Pumping this lever tightens the strap in a hand tensioner. It swings 129 degrees on a shaft that enters from the strap side, with journals of 14.95 mm and then 12.65 mm, between frame walls at y 26 and 49; it straddles a ratchet gear 34 mm across and 13.5 mm wide, centred at y 37.5, and carries the drive pawl on a 6.37 mm pin 22.2 mm behind the shaft and 18.6 mm above it. The pawl's spring rests against the lever 29 mm behind the shaft and 8.5 mm above it. Fully raised, the top of the fork lands on a frame edge 28 mm ahead of the shaft and 2 mm below it. At rest the lever lands on a frame stop, 30 degrees steep, at x 21.5 to 29.5, y 26 to 29.5 (x rearward from the shaft, z = 0 at x 25.8), and runs back above a hand loop centred at y 10, whose top is 16 mm above the shaft, so that one hand can squeeze both. The user pushes with up to 250 N, 250 mm from the shaft; a soft cover goes over the held part. 4,000 a year, light enough for all-day use.

The gear and the hand loop lie 27.5 mm apart sideways, so the lever is a fork, a cranked neck and a bar in one piece. That shape suits investment casting in 42CrMo4, toughened, with the bores ground in line afterwards.

The fork is 22.4 mm wide, with a 14 mm slot open to the front for gear and pawl, and cheeks of 4.2 mm. Its strap-side bore is 15 mm and its far one 12.7 mm, to follow the shaft's steps. Its straight underside meets the stop.

The neck has an 8 mm web under a flange 18 mm wide and 3 mm thick on the slope, 3.5 mm at the bar, which saves weight against a solid one. The bar is 16 mm round and 206 mm long, and the neck's section blends into it over 15 mm. Where the round begins, the hand is about 151 mm away: 250 x 151 = 37.7 N m over 402 mm³, or 94 MPa, far below what the steel stands. The crank is loaded harder, because the push twists it. There the hand is 192 mm away and the section about 9 x 23 mm: 250 x 192 = 48 N m over 0.258 x 23 x 9² = 481 mm³, or 100 MPa of shear, which equals 173 MPa of tension. That is still less than a third of the toughened steel's yield strength.

CAD program (FreeCAD, mm):

```python
"""Handle."""

from math import cos, radians, sin, tan

import FreeCAD as App
import Part
from FreeCAD import Vector

JOURNAL = 12.7
MID_JOURNAL = 15
PIN_D = 6.35
LOOP_W = 20
OUTER_Y = (49, 55)
FORK_Y, SLOT_Y, SLOT_END = (26.3, 48.7), (30.5, 44.5), 37.5
FORK_R = 13
BAR_Y, BAR_D, BAR_RISE, BAR_START, BAR_L = LOOP_W / 2, 16, 1, (79, 48.5), 206
FLANGE_W, FLANGE_T, WEB_T, BLEND_L = 18, 3.5, 8, 15
FORK_TOP = [(0, 10), (21.5, 27.5)]
NECK_TOP = [FORK_TOP[-1], (41, 38.5), (60, 49.5), (BAR_START[0] + 1, 55)]
THROAT = [(BAR_START[0] + 1, 41), (71.5, 36.5), (67.5, 30)]
BELLY = [(66, 26.5), (50, 22)]
ARM_UNDER = [(31, 3), (6, -11.5)]
BRIDGE_X, BRIDGE_TOP = 29, 12             # seat of the pawl spring
CRANK_NEAR, CRANK_FAR = (43, 57), (45, 65)    # where the web swings over from the fork to the bar
FLANGE_NEAR, FLANGE_FAR = (37.5, 60), (45.5, 68)
GEAR_Y = sum(SLOT_Y) / 2
DRIVE_ARM = 29
DRIVE_ANGLE = 40


def polar(r, angle):
    return r * cos(radians(angle)), r * sin(radians(angle))


DRIVE_PIN = polar(DRIVE_ARM, DRIVE_ANGLE)
BAR = App.Placement(
    Vector(BAR_START[0], BAR_Y, BAR_START[1]),
    App.Rotation(
        Vector(0, 1, 0),
        Vector(-sin(radians(BAR_RISE)), 0, cos(radians(BAR_RISE))),
        Vector(cos(radians(BAR_RISE)), 0, sin(radians(BAR_RISE))),
    ),
)


def side_view(points, y=0):
    return [Vector(x, y, z) for x, z in points]


def swing(fork, bar):
    """Edge that leaves the fork along x and runs into the bar's line along x."""
    third = fork.distanceToPoint(bar) / 3
    curve = Part.BezierCurve()
    curve.setPoles([fork, fork + Vector(0.7 * third, 0, 0), bar - Vector(0.9 * third, 0, 0), bar])
    return curve.toShape()


def crank_plan(near_x, far_x, width):
    """Plan of the neck: from the fork's width it swings over to this width on the bar's line."""
    y0, y1, end = BAR_Y - width / 2, BAR_Y + width / 2, BAR_START[0] + 2
    near = [Vector(near_x[0], FORK_Y[0], 0), Vector(near_x[1], y0, 0)]
    far = [Vector(far_x[0], FORK_Y[1], 0), Vector(far_x[1], y1, 0)]
    fork_end = Part.makePolygon(
        [far[0], Vector(-FORK_R - 1, FORK_Y[1], 0), Vector(-FORK_R - 1, FORK_Y[0], 0), near[0]]
    )
    bar_end = Part.makePolygon([near[1], Vector(end, y0, 0), Vector(end, y1, 0), far[1]])
    return Part.Face(Part.Wire(fork_end.Edges + [swing(*near)] + bar_end.Edges + [swing(*far)]))


def rounded_polygon(points, r):
    arcs = []
    for i, p in enumerate(points):
        to_last = (points[i - 1] - p).normalize()
        to_next = (points[(i + 1) % len(points)] - p).normalize()
        half = to_last.getAngle(to_next) / 2
        inward = (to_last + to_next).normalize()
        arcs.append(
            Part.Arc(
                p + to_last * (r / tan(half)),
                p + inward * (r / sin(half) - r),
                p + to_next * (r / tan(half)),
            )
        )
    edges = []
    for arc, following in zip(arcs, arcs[1:] + arcs[:1]):
        edges.append(Part.LineSegment(arc.EndPoint, following.StartPoint).toShape())
        edges.append(following.toShape())
    return Part.Wire(edges)


def bar_body():
    """The round bar with its blend from the neck's section, along z."""
    r, top = BAR_D / 2, NECK_TOP[-1][1] - BAR_START[1] + 0.2
    root = rounded_polygon(
        [
            Vector(-WEB_T / 2 - 1, -BAR_D / 2, 0),
            Vector(WEB_T / 2 + 1, -BAR_D / 2, 0),
            Vector(FLANGE_W / 2 + 1, top, 0),
            Vector(-FLANGE_W / 2 - 1, top, 0),
        ],
        1.5,
    )
    section = Part.makeCircle(r, Vector(0, 0, BLEND_L), Vector(0, 0, 1))
    section = section.rotated(Vector(0, 0, 0), Vector(0, 0, 1), -90)
    blend = Part.makeLoft([root, Part.Wire([section])], True)
    bar = Part.makeCylinder(r, BAR_L - BLEND_L, Vector(0, 0, BLEND_L))
    bar = bar.makeFillet(r - 2, [e for e in bar.Edges if e.BoundBox.ZMin > BAR_L - 1])
    return blend.fuse(bar)


def handle_casting():
    inside, under = ([(x, z - drop) for x, z in NECK_TOP] for drop in (FLANGE_T / 2, FLANGE_T))
    depth = Vector(0, OUTER_Y[1], 0)

    top_curve, under_curve = Part.BSplineCurve(), Part.BSplineCurve()
    top_curve.interpolate(side_view(NECK_TOP))
    under_curve.interpolate(side_view(under[::-1]))
    top_edge = top_curve.toShape()
    profile = Part.Wire(
        [
            top_edge,
            Part.LineSegment(*side_view([NECK_TOP[-1], under[-1]])).toShape(),
            under_curve.toShape(),
            Part.LineSegment(*side_view([under[0], NECK_TOP[0]])).toShape(),
        ]
    )
    flange = Part.Face(profile).extrude(depth).common(
        crank_plan(FLANGE_NEAR, FLANGE_FAR, FLANGE_W).extrude(Vector(0, 0, BAR_START[0]))
    )
    top_face = top_edge.extrude(depth)
    rims = []
    for e in flange.Edges:
        middle = Part.Vertex(e.valueAt((e.FirstParameter + e.LastParameter) / 2))
        if e.BoundBox.XLength > 1 and top_face.distToShape(middle)[0] < 0.1:
            rims.append(e)
    flange = flange.makeFillet(1.2, rims)

    upper = Part.makePolygon(side_view([ARM_UNDER[-1], *FORK_TOP, *inside, THROAT[0]]))
    throat = Part.Arc(*side_view(THROAT)).toShape()
    lower = Part.makePolygon(side_view([THROAT[-1], *BELLY, *ARM_UNDER]))
    web = Part.Face(Part.Wire(upper.Edges + [throat] + lower.Edges)).extrude(depth)
    corners = side_view([*BELLY, ARM_UNDER[0]], OUTER_Y[1] / 2)
    web = web.makeFillet(
        4, [e for e in web.Edges if any(e.CenterOfMass.distanceToPoint(c) < 0.1 for c in corners)]
    )
    web = web.fuse(Part.makeCylinder(FORK_R, OUTER_Y[1], Vector(0, 0, 0), Vector(0, 1, 0)))
    plan = crank_plan(CRANK_NEAR, CRANK_FAR, WEB_T).translated(Vector(0, 0, -BAR_START[0]))
    web = web.common(plan.extrude(Vector(0, 0, 2 * BAR_START[0])))

    beyond = Part.makeBox(200, 200, 100, Vector(-100, -100, 0))
    beyond.Placement = BAR
    bar = bar_body()
    bar.Placement = BAR
    handle = web.fuse(flange).cut(beyond).removeSplitter().fuse(bar)

    # slot for gear and pawl
    slot = Part.makePolygon(
        side_view(
            [
                (-2 * FORK_R, -2 * FORK_R),
                (BRIDGE_X, -2 * FORK_R),
                (BRIDGE_X, BRIDGE_TOP),
                (SLOT_END, BRIDGE_TOP + 6),
                (SLOT_END, BAR_START[1]),
                (-2 * FORK_R, BAR_START[1]),
                (-2 * FORK_R, -2 * FORK_R),
            ],
            SLOT_Y[0],
        )
    )
    return handle.cut(Part.Face(slot).extrude(Vector(0, SLOT_Y[1] - SLOT_Y[0], 0)))


def bore(diameter, depth, x=0, z=0):
    """Cylinder into the fork from its near side."""
    return Part.makeCylinder(diameter / 2, depth, Vector(x, FORK_Y[0], z), Vector(0, 1, 0))


through = OUTER_Y[1] - FORK_Y[0]
result = (
    handle_casting()
    .cut(bore(JOURNAL, through))
    .cut(bore(MID_JOURNAL, GEAR_Y - FORK_Y[0]))
    .cut(bore(PIN_D, through, *DRIVE_PIN))
)
Part.show(result)
```
